A pallet stacker's load rollers sit in a bogie at the end of each of its two legs. This part, one on either side of the leg, carries the bogie's pin. Datum: the pin's axis.

- Leg: steel bar 100 wide and 50 high. It ends 155 mm short of the axis, with its underside 27 mm below it.
- Pin: 20 mm diameter, through both cheeks, which stand 100 mm apart.
- Load: up to 5.6 kN upwards on each cheek.
- The bogie's side plates have a 13 mm hole, 25 mm beyond the axis and 8 mm below it. An 8 mm stop in it must limit the tilt, and must come out so that the bogie can be removed.
- A fork comes down over the leg: stay within 25 mm of the leg's side and 25 mm above the axis. A cable tube in the fork's corner runs 23 mm from the leg's side, 13 to 21 mm above the axis. Thicker parts of the fork begin 310 mm back from the axis.
- 800 a year, indoor use.

The cheek is a short cantilever from the end of the leg, so its height matters most. I use 50 x 15 flat bar in S355, the same height as the leg. At the leg's end it bends with 5.6 kN x 155 mm = 0.87 kN m, which gives 140 MPa.

It reaches 255 mm back from the pin. That laps the leg by 100 mm for welding and stays 55 mm clear of the fork's thick part. At 15 mm thick it clears the cable tube by 8 mm, and below the tube it leaves 10 mm of the room at the side, enough for a screw head of 8 mm.

The bar is sawn and milled, and the 20 mm bore is reamed, because the pin must line up through two cheeks. The pin's pressure is only 5,600 / (20 x 15) = 19 MPa. An M8 thread beside the bore takes a screw whose tip is the tilt stop, so it can be taken out from outside. The free end runs 85 mm past the pin and has 10 mm corners.

CAD program (CadQuery, mm):

```python
"""Leg cheek. The origin is on its underside, 27 below the pin's axis, and at mid-thickness; x runs to the free end, y up."""

import cadquery as cq

BEAM_Z = 30
LEG_H = 50
CHEEK_T, CHEEK_Y, CHEEK_END = 15, 1100, 1440  # begins 55 past the fork's thicker parts, and clears the fork's cable tube by 8
BOGIE_Y = 1355
BOGIE_Z = 57
PIN_D = 20
TILT_PIN = (25, -8)
TILT_PIN_D = 8

result = (
    cq.Workplane("XY")
    .workplane(offset=-CHEEK_T / 2)
    .moveTo(CHEEK_Y - BOGIE_Y, 0)
    .lineTo(CHEEK_END - BOGIE_Y, 0)
    .lineTo(CHEEK_END - BOGIE_Y, LEG_H)
    .lineTo(CHEEK_Y - BOGIE_Y, LEG_H)
    .close()
    .extrude(CHEEK_T)
    .edges("|Z and >X")
    .fillet(10)
)
pins = cq.Workplane("XY", origin=(0, BOGIE_Z - BEAM_Z, 0))
result = result.cut(pins.circle(PIN_D / 2).extrude(CHEEK_T, both=True))
result = result.cut(pins.center(*TILT_PIN).circle(TILT_PIN_D / 2).extrude(CHEEK_T, both=True))
```
